This pinion sits on the motor shaft of a robot vacuum's drive wheel, in a greased gearbox. Distances are from the motor's mounting face, in mm.

It drives an acetal gear at a ratio of 4:1. That gear has 48 teeth, module 0.6, 20° pressure angle and a profile shift of -0.3. It runs at 18.0 centres and occupies 3 to 7 from the face. The shaft is 2.0 in diameter and ends at 8. A straight knurl on it, from 2.9 to 5.9, rises to 2.06. The gearbox floor is at 2.0, and screw heads beside the shaft leave a free radius of 6.5.

The motor runs at up to 6,000 rpm, in both directions, and stalls at 12.5 mN m. Annual need: 120,000 pieces, two per robot.

A ratio of 4:1 against 48 teeth means 12 teeth. Cut plainly, so few teeth would be undercut; avoiding it takes a shift of (17 - 12) / 17 = 0.29. I use +0.3, which also cancels the gear's -0.3 and keeps the centres at 18.

The pinion is pressed on the knurl, with up to 0.06 mm of interference. A plastic bore would creep under that and let go in time, so the material is brass C360. It turns and hobs easily from bar.

Strength is no concern. At stall the teeth carry 12.5 / 3.6 = 3.5 N, which is below 6 MPa at their roots. About 2 mm of metal remains between the bore and the tooth roots.

The pinion is 5 mm long and sits from 2.4 to 7.4, so it overlaps the gear at both ends and clears the floor by 0.4 mm. A small chamfer at the bore starts it on the shaft.

CAD program (FreeCAD, mm):

```python
"""Wheel pinion. z = 0 is its chamfered end, toward the motor and 2.4 from the motor's mounting face."""

import math
import FreeCAD as App
import Part
from FreeCAD import Vector

MODULE, FACE = 0.6, 4
PINION_TEETH, PRESSURE_ANGLE, SHIFT, BACKLASH = 12, 20, 0.3, 0.06
PINION_BORE = 2


def polar(r, degrees):
    return Vector(r * math.cos(math.radians(degrees)), r * math.sin(math.radians(degrees)), 0)


def turned(profile):
    """An (r, z) profile revolved about z."""
    points = [Vector(r, 0, z) for r, z in profile]
    face = Part.Face(Part.makePolygon(points + points[:1]))
    return face.revolve(Vector(0, 0, 0), Vector(0, 0, 1), 360)


def bore(d, z0, z1, lead):
    """A hole from its mouth at z0 up to z1, with a lead-in chamfer."""
    return turned([(0, z0), (d / 2 + lead, z0), (d / 2, z0 + lead), (d / 2, z1), (0, z1)])


def teeth(module, count, shift):
    """An involute wheel with a tooth centred on x."""
    r, angle = module * count / 2, math.radians(PRESSURE_ANGLE)
    base, root, tip = r * math.cos(angle), r - module * (1.25 - shift), r + module * (1 + shift)
    middle = (base + tip) / 2

    def half(radius):
        roll = math.acos(min(base / radius, 1))
        return math.degrees((math.pi / 2 + 2 * shift * math.tan(angle)) / count - BACKLASH / (2 * r) + math.tan(angle) - angle - math.tan(roll) + roll)

    edges, pitch = [], 360 / count
    for k in range(count):
        a = k * pitch
        right = [polar(q, a - half(q)) for q in (root, base, middle, tip)]
        left = [polar(q, a + half(q)) for q in (tip, middle, base, root)]
        edges += [
            Part.LineSegment(right[0], right[1]).toShape(),
            Part.Arc(*right[1:]).toShape(),
            Part.LineSegment(right[3], left[0]).toShape(),
            Part.Arc(*left[:3]).toShape(),
            Part.LineSegment(left[2], left[3]).toShape(),
            Part.LineSegment(left[3], polar(root, a + pitch - half(root))).toShape(),
        ]
    return Part.Face(Part.Wire(edges))


gear = teeth(MODULE, PINION_TEETH, SHIFT).extrude(Vector(0, 0, FACE + 1))
gear = gear.cut(bore(PINION_BORE, 0, FACE + 1, lead=0.2))

result = gear
Part.show(result)
```
